Right-hand end frame for a belt conveyor's discharge, flush inside with the bed. Places are x/z in mm from the bed's lower end corner, x toward the discharge. Bolts are M10 unless stated.

- Bed, 105 deep: bolts through its underside at x −228.6, −76.2, 22.2 outside the inner face; joint angle 24/52.5.
- Pulley shaft, 31.75 thick, 230/41.3, lifting out upward. Bearing outside: two M14, 117 apart, rising 45° toward the discharge. Load 3.2 kN: 3140/2 from belt, 1460 × 1.11 from chain.
- Snub: 17.5 hexagon axle 134.4/−24.3, bolts 165/−59.3, 110.4/−65.9; all shift ±5 along a line falling 30° toward the discharge.
- Belt pan 58/83, 136/83; chain guard 207/−69, 156/47.
- Motor's earth lead: M5 stud, welded to the inner face at −226/−63.
- Bolts 22.2 outside the inner face: at z −105, stand x 133.2, 285.6, motor struts −254, 50.8, belt guard −25.4, 6; at x 311, next conveyor z 74.8, 30.3, −74.8.
- 300 yearly, indoors.

Pulley, snub and bed meet in this plate, so the holes that align pulley, snub and bed are cut in one setting. It is 3.42 mm S235, laser-cut, bent and powder coated. The earth stud, a bought part not drawn here, is welded on before coating and capped, so that its contact face stays bare.

- **Shape:** 210 mm deep beyond the bed, with a 105 mm deep arm running 304.8 mm back under it. The arm's upper flange is a shelf that bolts to the bed's underside.
- **Flanges:** 41.3 mm, all outward. They stiffen the plate, give the stand, struts and next conveyor their bolting faces, and leave the inside clear for belt and pulley. A round relief ends the shelf's bend.
- **Shaft slot:** 48 mm wide and open at the top, so the pulley lifts out once the belt, its pan, the chain guard, the sprocket and the bearings are off. Below it 122 mm of plate remains.
- **Bearing bolts:** 3200 / (2 × 14 × 3.42) = 33 MPa on the holes.
- **Snub openings:** 10 mm longer than they are high, and sloped at 30 degrees, for the ±5 mm shift.

CAD program (OpenSCAD, mm):

```openscad
// Near drive plate: the right-hand one.
// The origin lies at the bed's lower end corner, on the web's inner face. x points toward the discharge, y up (the brief's z) and z outward.

$fn = 96;
eps = 0.01;

GA10 = 3.42;
RELIEF = 1;  // a flange's ears start this far past its bend
CORNER_GAP = 0.5;  // between two flanges that meet
PASS_ROOM = 4;  // a cut-out is so much wider than the shaft or roller that passes it
SIDES = [-1, 1];
BOLT_HOLE = 11;
BED_END = 1524;
FLANGE = 41.3;
GAUGE = 22.2;  // line of the flange holes, from the web's inner face
TOP = 798;
DEPTH = 105;
BED_MID = TOP - DEPTH / 2;
BED_BOTTOM = TOP - DEPTH;
KNEE = 304.8;  // the end frames reach this far under the bed
KNEE_BOLTS = [BED_END - 228.6, BED_END - 76.2];
COUPLING_PITCH = 44.5;
COUPLING_ZS = [BED_MID + COUPLING_PITCH / 2, BED_MID - COUPLING_PITCH / 2];
KNEE_Z = COUPLING_ZS[1] - DEPTH;
ROLLER_D = 48.3;
ROLLER_Z = TOP - 18;
BELT = 3;
BELT_Z = ROLLER_Z + ROLLER_D / 2;  // underside of the top run
DRIVE_D = 139.7;
DRIVE_X = 1754;
DRIVE_Z = BELT_Z - DRIVE_D / 2;
SNUB_D = 63.5;
SNUB_AXLE = 17.462;
SNUB_SLOPE = 30;  // the belt between pulley and snub; it wraps the pulley by 210 degrees
SNUB_RUN = 50;
SNUB_BOLTS = [[44, -15], [0, -48]];
TRACKING = 10;
FRAME_END = 1835;
END_HOLE = 24;
END_LENGTH = FRAME_END - BED_END;
SHAFT_SLOT = 48;
UCFL_PITCH = 117;
UCFL_SLANT = 45;
BEARING_BOLT_HOLE = 15;
TOP_HOLE_X = 1600;
BUTT_BOLT = 24;
PAN_BOLT_XS = [1582, 1660];
PAN_BOLT_Z = 776;
BELT_GUARD_BOLTS = [1498.6, 1530];
SPARE_HOLES = [1346.2, 1422.4];
PIVOT_WIDTH = 203.2;
PIVOT_PITCH = 152.4;
END_STAND = FRAME_END - PIVOT_WIDTH / 2;
STAND_BOLTS = [for (s = SIDES) END_STAND + s * PIVOT_PITCH / 2];
STRUT_XS = [1270, 1574.8];
POSTS = [[1731, 624], [1680, 740]];

BEND_ZONE = 2 * GA10;
EAR = BEND_ZONE - GA10 - CORNER_GAP;

end = END_LENGTH - BEND_ZONE;
edge = DEPTH - BEND_ZONE;
shaft = DRIVE_X - BED_END;

// A slot along x, centred, with its length given between the arcs' centres.
module slot(pitch, d) {
    hull()
        for (s = SIDES)
            translate([s * pitch / 2, 0])
                circle(d = d);
}

// A square bend up from a sheet on z = 0 that lies left of the line start to end, which is the flange's outer face.
// Ears lengthen the flat part past the bend, to close a corner.
module flange(start, end, t, reach, ears = [0, 0]) {
    run = end - start;
    length = norm(run);
    step = 360 / $fn;
    translate([start.x, start.y, 0])
        rotate([90, 0, 90 + atan2(run.y, run.x)]) {
            linear_extrude(length)
                polygon(concat(
                    [for (a = [270:-step:180]) [2 * t + 2 * t * cos(a), 2 * t + 2 * t * sin(a)]],
                    [[0, reach], [t, reach]],
                    [for (a = [180:step:270]) [2 * t + t * cos(a), 2 * t + t * sin(a)]],
                    [[2 * t + eps, t], [2 * t + eps, 0]]
                ));
            if (ears[0] + ears[1] > 0)
                translate([0, 2 * t + RELIEF, -ears[0]])
                    cube([t, reach - 2 * t - RELIEF, length + ears[0] + ears[1]]);
        }
}

// The holes for the next conveyor, drawn flat: x is the height on the plate, y the distance outward.
module end_holes() {
    for (z = concat(COUPLING_ZS, [KNEE_Z]))
        translate([z - BED_BOTTOM, GAUGE])
            circle(d = BOLT_HOLE);
}

module web() {
    difference() {
        polygon([
            [-KNEE, -edge], [end, -edge], [end, edge],
            [0, edge], [0, -BEND_ZONE], [-KNEE, -BEND_ZONE]
        ]);
        translate([-BEND_ZONE / 2, -BEND_ZONE])
            circle(BEND_ZONE / 2);  // relief at the end of the shelf
        translate([-BED_END, -BED_BOTTOM]) {
            translate([DRIVE_X, TOP])
                rotate(90)
                    slot(2 * (TOP - DRIVE_Z), SHAFT_SLOT);
            translate([DRIVE_X, DRIVE_Z])
                rotate(UCFL_SLANT)
                    for (s = SIDES)
                        translate([s * UCFL_PITCH / 2, 0])
                            circle(d = BEARING_BOLT_HOLE);  // UCFL 206 frame
            translate([DRIVE_X, DRIVE_Z])
                rotate(-SNUB_SLOPE)
                    translate([-SNUB_RUN, -(DRIVE_D + SNUB_D) / 2 - BELT]) {
                        slot(TRACKING, SNUB_AXLE + PASS_ROOM);
                        for (p = SNUB_BOLTS)
                            translate(p)
                                square([TRACKING + BOLT_HOLE, BOLT_HOLE], center = true);
                    }
            for (p = concat([[BED_END + BUTT_BOLT, BED_MID]], [for (x = PAN_BOLT_XS) [x, PAN_BOLT_Z]], POSTS))
                translate(p)
                    circle(d = BOLT_HOLE);
        }
    }
}

// Bolt holes down through a flange whose upper face is at y = level.
module flange_holes(level, xs) {
    translate([0, level + eps, 0])
        rotate([90, 0, 0])
            linear_extrude(GA10 + 2 * eps)
                for (x = xs)
                    translate([x - BED_END, GAUGE])
                        circle(d = BOLT_HOLE);
}

difference() {
    union() {
        linear_extrude(GA10)
            web();
        flange([-KNEE, -DEPTH], [end, -DEPTH], GA10, FLANGE, [0, EAR]);
        flange([END_LENGTH, -edge], [END_LENGTH, edge], GA10, FLANGE, [GA10, GA10]);
        flange([end, DEPTH], [shaft + SHAFT_SLOT / 2, DEPTH], GA10, FLANGE, [EAR, 0]);
        flange([shaft - SHAFT_SLOT / 2, DEPTH], [0, DEPTH], GA10, FLANGE);
        flange([-BEND_ZONE, 0], [-KNEE, 0], GA10, FLANGE);  // the shelf under the bed
    }
    flange_holes(GA10 - DEPTH, concat(STRUT_XS, SPARE_HOLES, BELT_GUARD_BOLTS, STAND_BOLTS));
    flange_holes(0, KNEE_BOLTS);
    flange_holes(DEPTH, [TOP_HOLE_X]);
    translate([END_LENGTH - GA10 - eps, 0, 0])
        rotate([90, 0, 90])
            linear_extrude(GA10 + 2 * eps) {
                end_holes();
                translate([DEPTH / 2, GAUGE])
                    circle(d = END_HOLE);
            }
}
```
